An underwater vehicle needs a fairing at the port side of its bow, below the thrusters, that adds some lift and takes the knocks when the bow touches the seabed. In the water the vehicle weighs next to nothing, so landings are bumps.

Datum: amidships in x (forward), the keel's outer face in y (outboard), the keel's mid-height in z, in mm.
- The keel has M6 threads at x 291 and 325, z 0, reached from outboard.
- A frame hoop ends at x 177.
- A belly plate of inner radius 220, about a cross axis at x 218, z 105, is screwed to this part with M5 at y 8. A wear strip on the same curve is screwed at y 24. Both have screws at 20 and 55 degrees forward of straight down.
- The thruster's plate lies over this part with its underside at z 15, from x 243 to 293 and out to y 32. Thruster screw heads hang down from it to z 10 round x 268, y 15.
- The body's outline is a radius of 283 about a fore-aft axis at y -125, z 140, as far as x 163. Forward of that it draws in toward the bow.
- Sea water to 300 m; 60 a year.

The depth calls for syntactic foam. It is cast in a shut mould, drilled and painted, which gives the double curve without machining.

The block runs from x 178 to the bow and follows the outline, which draws in from 283 on a fore-aft arc of radius 470. Next to the keel it becomes a rib 32 wide, cut to the 220 radius, so the belly plate and the wear strip both lie on solid foam. Four holes of 10.1 in the rib take bonded M5 threads.

The two keel screws go down wells 15 across to a seat 45 from the keel. From there to the keel the holes are 12.2, for bonded sleeves, so the clamp runs through the sleeves and not the foam. A pocket in the top, with its floor at z 7, clears the thruster's screw heads by 3.

CAD program (FreeCAD, mm):

```python
"""Port bow skid. The origin is the vehicle's: the brief's datum lies at y 125, z 155."""

import math
import FreeCAD as App
import Part
from FreeCAD import Vector

AFT = Vector(-1, 0, 0)
HULL_Z = 295
BOW_X, STERN_X, DRAFT, FLOAT_EDGE = 422, 470, 1, 5
HOOP_X = 163
INSERT_D = 10.1
INSERT_L = 10
SKID_R, SKID_TOP, SKID_X = 283, 169, 178
BOW_SKID_END_R = 470
SKID_BOLTS, SKID_SEAT_Y, SKID_SLEEVE_D = (291, 325), 170, 12
SKID_NICK_X, SKID_POCKET = 362, (284, 153, 162)  # far corner and floor of the pocket under a thruster's screws
SKID_RECESS, SKID_RECESS_AT, SKID_RECESS_Z = (36, 40), (326, 210, -8), 138  # x, y and slant
RIB_AT, RIB_R, RIB_Y = (218, 260), 220, 157
CHIN_SCREWS = (20, 55)
CHIN_SCREW_Y = 133
RUNNER_W = 16
KEEL_Y = 110
KEEL_W = 30
KEEL_Z = 155
KEEL_OUT = KEEL_Y + KEEL_W / 2


def sin(degrees):
    return math.sin(math.radians(degrees))


def cos(degrees):
    return math.cos(math.radians(degrees))


def tan(degrees):
    return math.tan(math.radians(degrees))


def belly(degrees):
    """The way out of a rolled plate, so many degrees toward +x from straight down."""
    return Vector(sin(degrees), 0, -cos(degrees))


def hole(at, along, d, depth):
    """A drilled hole; depth is that of its full diameter."""
    r = d / 2
    # the drill starts 1 mm outside the surface
    shank = Part.makeCylinder(r, depth + 1, at - along, along)
    point = Part.makeCone(r, 0, r / tan(59), at + along * depth, along)
    return shank.fuse(point)


def counterbore(at, along, d, depth):
    return Part.makeCylinder(d / 2, depth, at, along)


def hull():
    """Lower half of the body of revolution: straight as far as the hoop, then an arc."""
    middle_r = SKID_R - BOW_SKID_END_R
    sweep = math.degrees(math.asin((STERN_X - HOOP_X) / BOW_SKID_END_R))

    def on_arc(degrees):
        return Vector(HOOP_X + BOW_SKID_END_R * sin(degrees), middle_r + BOW_SKID_END_R * cos(degrees), HULL_Z)

    start = Vector(HOOP_X, SKID_R, HULL_Z)
    tip = on_arc(sweep)
    before = Part.makePolygon([Vector(0, 0, HULL_Z), Vector(0, SKID_R, HULL_Z), start])
    arc = Part.Arc(start, on_arc(sweep / 2), tip).toShape()
    after = Part.makePolygon([tip, Vector(STERN_X, 0, HULL_Z), Vector(0, 0, HULL_Z)])
    section = Part.Face(Part.Wire(before.Edges + [arc] + after.Edges))
    return section.revolve(Vector(0, 0, HULL_Z), AFT, 180)


def stem(half_width):
    x, z = RIB_AT
    y = -half_width
    middle = Vector(x, y, z)
    low, high = Vector(x, y, z - RIB_R), Vector(x + RIB_R, y, z)
    arc = Part.Arc(low, middle + belly(45) * RIB_R, high).toShape()
    rest = Part.makePolygon([high, Vector(0, y, z), Vector(0, y, z - RIB_R), low])
    return Part.Face(Part.Wire([arc] + rest.Edges)).extrude(Vector(0, 2 * half_width, 0))


def rib_spots(y):
    return [(Vector(RIB_AT[0], y, RIB_AT[1]) + belly(a) * RIB_R, belly(a)) for a in CHIN_SCREWS]


def skid_wells():
    return [counterbore(Vector(x, SKID_R, KEEL_Z), Vector(0, -1, 0), 15, SKID_R - SKID_SEAT_Y) for x in SKID_BOLTS]


def skid_holes():
    holes = [hole(Vector(x, KEEL_OUT, KEEL_Z), Vector(0, 1, 0), SKID_SLEEVE_D + 0.2, SKID_SEAT_Y - KEEL_OUT + 1) for x in SKID_BOLTS]
    holes += [hole(at, -out, INSERT_D, INSERT_L + 1) for y in (CHIN_SCREW_Y, RIB_Y - RUNNER_W / 2) for at, out in rib_spots(y)]
    return holes


def rounded_rectangle(length, width, r, z):
    x, y = length / 2, width / 2
    up = Vector(0, 0, 1)
    return Part.Wire([
        Part.makeLine(Vector(-x + r, -y, z), Vector(x - r, -y, z)),
        Part.makeCircle(r, Vector(x - r, -y + r, z), up, 270, 360),
        Part.makeLine(Vector(x, -y + r, z), Vector(x, y - r, z)),
        Part.makeCircle(r, Vector(x - r, y - r, z), up, 0, 90),
        Part.makeLine(Vector(x - r, y, z), Vector(-x + r, y, z)),
        Part.makeCircle(r, Vector(-x + r, y - r, z), up, 90, 180),
        Part.makeLine(Vector(-x, y - r, z), Vector(-x, -y + r, z)),
        Part.makeCircle(r, Vector(-x + r, -y + r, z), up, 180, 270),
    ])


def relief(x, y, z, length, width, r, slant=0):
    """A rounded pocket with its floor at z, widening upward by the draft."""
    height = 40
    grow = height * tan(DRAFT)
    floor = rounded_rectangle(length, width, r, z)
    mouth = rounded_rectangle(length + 2 * grow, width + 2 * grow, r + grow, z + height)
    room = Part.makeLoft([floor, mouth], True, True)
    return room.rotated(Vector(0, 0, 0), Vector(0, 0, 1), slant).translated(Vector(x, y, 0))


def skid_reliefs():
    """What is sunk into a skid's top, and formed by the mould's lid."""
    room = [relief(SKID_NICK_X, KEEL_OUT, SKID_TOP - 12, 32, 18, 4)]
    x, y, z = SKID_POCKET
    length = 34
    room.append(relief(x - length / 2, y - 50, z, length, 100, 5))
    x, y, slant = SKID_RECESS_AT
    room.append(relief(x, y, SKID_RECESS_Z, *SKID_RECESS, 4, slant))
    return room


def skid_casting():
    below = Part.makeBox(STERN_X + 20, 2 * SKID_R + 20, SKID_TOP, Vector(-10, -SKID_R - 10, 0))
    part = hull().common(below).Solids[0]
    rim = [e for e in part.Edges if abs(e.CenterOfMass.z - SKID_TOP) < 0.01 and abs(e.CenterOfMass.y) > 1]
    part = part.makeFillet(FLOAT_EDGE - 1, rim)
    part = part.common(stem(SKID_R + 1))
    part = part.fuse(stem(RIB_Y)).removeSplitter()
    plan = Part.makeBox(BOW_X - SKID_X, 200, SKID_TOP, Vector(SKID_X, KEEL_OUT, 0))
    part = part.common(plan)
    for tool in skid_reliefs() + skid_wells():
        part = part.cut(tool)
    return part


result = skid_casting()
for tool in skid_holes():
    result = result.cut(tool)
result = result.removeSplitter()
Part.show(result)
```
